Closes the filler of a 10 L spray tank on a drone.

- The HDPE neck has a 68 mm outside thread, 3 mm pitch, and a 56 mm bore. Thread runs 13 mm down from the mouth; a wider flange lies 17.5 mm below the mouth.
- Seal: a foam gasket, 56 x 69 x 2.9 mm, to be squeezed to about 2 mm.
- The tank must breathe while 1.5 L/min is pumped out, and let pressure go at 10 mbar. A bought two-way valve does both. It needs a 4 mm hole in a 3 mm wall, and its umbrella covers a circle 14 mm across.
- Opened at every refill, by hand, in wet gloves.
- Pesticides, sunlight, rinsing.
- One per drone, 200 a year.

At 200 a year a mould does not pay, so the cap is turned from HDPE, the neck's own material, which stands the same chemicals. The bar must be a UV-stabilised grade, as plain HDPE turns brittle in sunlight. Pressure is no issue: 10 mbar over the 56 mm bore lifts with 2.5 N.

It is 83 mm across and 21 mm high. The skirt ends 1.5 mm above the neck's flange, so the gasket seats first. A relief at the top of the bore gives the threading tool room to run out, and about 10 mm of thread engages, just over three turns.

For wet gloves the rim has 24 flutes, 1.5 mm deep, which still leave 6 mm of wall outside the thread. The top edge is bevelled.

The top is 3 mm thick, as the valve asks. A central 4 mm hole holds it, and two 1.5 mm holes 4.6 mm from the centre lie under its umbrella. Air enters through the valve's middle, and pressure leaves through the small holes.

The model, in build123d:

```python
"""Filler cap. A valve in its middle lets air in, and out through the two small holes. z = 0 is the cap's top face; the neck's mouth lies at z = -5."""

from build123d import *

FLUTE_D = 6
FILLER_THREAD = 68
FILLER_MOUTH = -5
CAP_D = 83
CAP_HIGH = 21
GASKET = 2
CAP_FLUTES = {"filler": (24, 1.5), "outlet": (12, 1.2)}  # number and depth, for wet gloves
OUTLET_THREAD = 34
VENT_HOLE = 4
RELIEF_HOLE = 1.5
RELIEF_X = 4.6
NOZZLE_THREAD = 18


def both_x(points):
    return [(s * p[0], *p[1:]) for p in points for s in (1, -1)]


FILLER_CAP = ([(CAP_D / 2 - 0.5, -CAP_HIGH), (CAP_D / 2, 0.5 - CAP_HIGH), (CAP_D / 2, -3), (CAP_D / 2 - 1, -1), (CAP_D / 2 - 3, 0)],
              [(FILLER_THREAD / 2, -CAP_HIGH), (FILLER_THREAD / 2, FILLER_MOUTH + GASKET), (VENT_HOLE / 2, FILLER_MOUTH + GASKET), (VENT_HOLE / 2, 0)])
CAP_RELIEFS = {"filler": (FILLER_THREAD + 0.6, FILLER_MOUTH + GASKET, FILLER_MOUTH - 3), "outlet": (OUTLET_THREAD + 0.6, -GASKET, 2), "nozzle": (NOZZLE_THREAD + 0.4, -3.5, -0.5)}


def turned(outside, bore=()):
    """The body that an outline and its bore sweep about z."""
    with BuildPart() as part:
        with BuildSketch(Plane.XZ):
            Polygon(*outside, *(bore[::-1] or [(0, outside[-1][1]), (0, outside[0][1])]), align=None)
        revolve(axis=Axis.Z)
    return part.part


def ring(outer, inner, low, high):
    return turned([(outer / 2, low), (outer / 2, high)], [(inner / 2, low), (inner / 2, high)] if inner else [])


def fluted(d, count, depth, low, high):
    """The cutter's room for flutes along a round of that diameter."""
    with BuildPart() as flutes:
        with BuildSketch(Plane.XY.offset(low)):
            with PolarLocations(d / 2 + FLUTE_D / 2 - depth, count):
                Circle(FLUTE_D / 2)
        extrude(amount=high - low)
    return flutes.part


def threaded_cap(outline, relief):
    d, *span = CAP_RELIEFS[relief]
    with BuildPart() as part:
        add(turned(*outline))
        add(ring(d, 0, *sorted(span)), mode=Mode.SUBTRACT)
    return part.part


with BuildPart() as part:
    add(threaded_cap(FILLER_CAP, "filler"))
    add(fluted(CAP_D, *CAP_FLUTES["filler"], -CAP_HIGH, 0), mode=Mode.SUBTRACT)
    with Locations(*both_x([(RELIEF_X, 0)])):
        Hole(RELIEF_HOLE / 2, CAP_HIGH)

result = part.part
```
